Please design the plate that holds a 200 W servo behind a robot's beam, where it drives a screw by toothed belt.

Datum: the motor's axis at its flange face; x points to the pulley, z to the beam.

- Motor: 60 mm flange, pilot 50 mm and 3 mm long, shaft 14 mm, M5 bolts on a 70 mm circle.
- Pulley: starts at x = 11; the belt runs at x = 24.5.
- Beam: mounting face at z = 77. Two M5 countersunk screws come through it at x = 5, y = ±26, and reach in 8 mm. On the way there the plate passes a window 76 mm wide in y, from x = -4 to 44.
- Hood: fastened at z = -40 by M4 screws at x = 5, y = ±6 and ±17.

The motor must slide 3 mm either way along z to fit and tension the belt, and stay square while it does. The belt pulls it toward the beam with up to about 200 N. 300 a year.

The pulley leaves 11 mm, so the plate is 10 mm thick. It is milled from 6061-T6: 68 mm wide, 4 mm clear of the window on each side, and 117 mm long from hood to beam.

Everything the motor touches is lengthened by 6 mm along z. The pilot sits in a recess 50.2 mm wide and 3.5 mm deep, whose straight flanks guide the motor as it slides. The four bolt slots are 5.5 mm wide. The shaft's slot is 24 mm wide.

The belt runs 19.5 mm from the plate's middle, so 200 N bends it with 3.9 N m. At the motor's axis, counting only the 17.8 mm of full thickness beside the recess, the stress is 3900 / (17.8 × 10² / 6) = 13 MPa.

The beam end has two M5 threads 9.5 mm deep for the 8 mm of screw. The other end has four M4 threads for the hood.

The model, in build123d:

```python
"""X motor plate. Its origin is on the motor's axis. The motor slides in the slots to tension the belt."""

import math
from collections import namedtuple
from build123d import *

PX = (1, 0, 0)
PY = (0, 1, 0)
PZ = (0, 0, 1)
NZ = (0, 0, -1)
BOTH = (-1, 1)
PITCH = {3: 0.5, 4: 0.7, 5: 0.8, 6: 1.0, 8: 1.25, 14: 2.0}
CLEAR = {3: 3.4, 4: 4.5, 5: 5.5, 6: 6.6, 8: 9.0, 14: 15.5}
HOOD_SCREWS_Y, HOOD_FLOOR_SCREWS_Y = (-17, -6), (6, 17)
CHANNEL_FLOOR = 8
SCREW_H = 40
Servo = namedtuple("Servo", "flange length pilot circle bolt shaft shaft_l flange_t")
SERVO_200 = Servo(60, 72.5, 50, 70, 5, 14, 30, 7)
MOTOR_PLATE_T = 10
X_MOTOR_PLATE_W = 68
X_MOTOR_PLATE_REAR = 40
X_MOTOR_FEET_Y = (-26, 26)
BELT_TAKE_UP = 6
PULLEY_TEETH = 20
BELT_PITCH = 5
BELT_L = 350
BELT_CENTRES = (BELT_L - PULLEY_TEETH * BELT_PITCH) / 2


def facing(point, way):
    """A place whose z points along way."""
    return Plane(origin=point, x_dir=PY if way[0] else PX, z_dir=way).location


def drilled(d, depth, way, points):
    """Holes that enter at the points, in a face that looks along way."""
    with Locations(*[facing(p, way) for p in points]):
        Hole(d / 2, depth)


def tapped(size, depth, way, points):
    """Blind threads, drilled three pitches deeper."""
    drilled(size, depth, way, points)
    drilled(size - PITCH[size], depth + 3 * PITCH[size], way, points)


def patch(u, v, radius=0, mode=Mode.ADD):
    """A rectangle of a sketch, from and to in both directions."""
    with Locations((sum(u) / 2, sum(v) / 2)):
        if radius:
            RectangleRounded(abs(u[1] - u[0]), abs(v[1] - v[0]), radius, mode=mode)
        else:
            Rectangle(abs(u[1] - u[0]), abs(v[1] - v[0]), mode=mode)


def about(size, middle=0):
    return middle - size / 2, middle + size / 2


def square(pitch, u=0, v=0):
    return [(u + i * pitch / 2, v + j * pitch / 2) for i in BOTH for j in BOTH]


def bolt_square(circle, u=0, v=0):
    return square(circle / math.sqrt(2), u, v)


foot = BELT_CENTRES - SCREW_H - CHANNEL_FLOOR
with BuildPart() as plate:
    with BuildSketch(Plane.YZ):
        patch(about(X_MOTOR_PLATE_W), (-X_MOTOR_PLATE_REAR, foot), 1)
        SlotCenterToCenter(BELT_TAKE_UP, SERVO_200.shaft + 10, rotation=90, mode=Mode.SUBTRACT)
        with Locations(*bolt_square(SERVO_200.circle)):
            SlotCenterToCenter(BELT_TAKE_UP, CLEAR[5], rotation=90, mode=Mode.SUBTRACT)
    extrude(amount=MOTOR_PLATE_T)
    with BuildSketch(Plane.YZ):
        SlotCenterToCenter(BELT_TAKE_UP, SERVO_200.pilot + 0.2, rotation=90)
    extrude(amount=3.5, mode=Mode.SUBTRACT)
    tapped(5, 9.5, PZ, [(MOTOR_PLATE_T / 2, y, foot) for y in X_MOTOR_FEET_Y])
    tapped(4, 8, NZ, [(MOTOR_PLATE_T / 2, y, -X_MOTOR_PLATE_REAR) for y in HOOD_SCREWS_Y + HOOD_FLOOR_SCREWS_Y])

result = plate.part
```
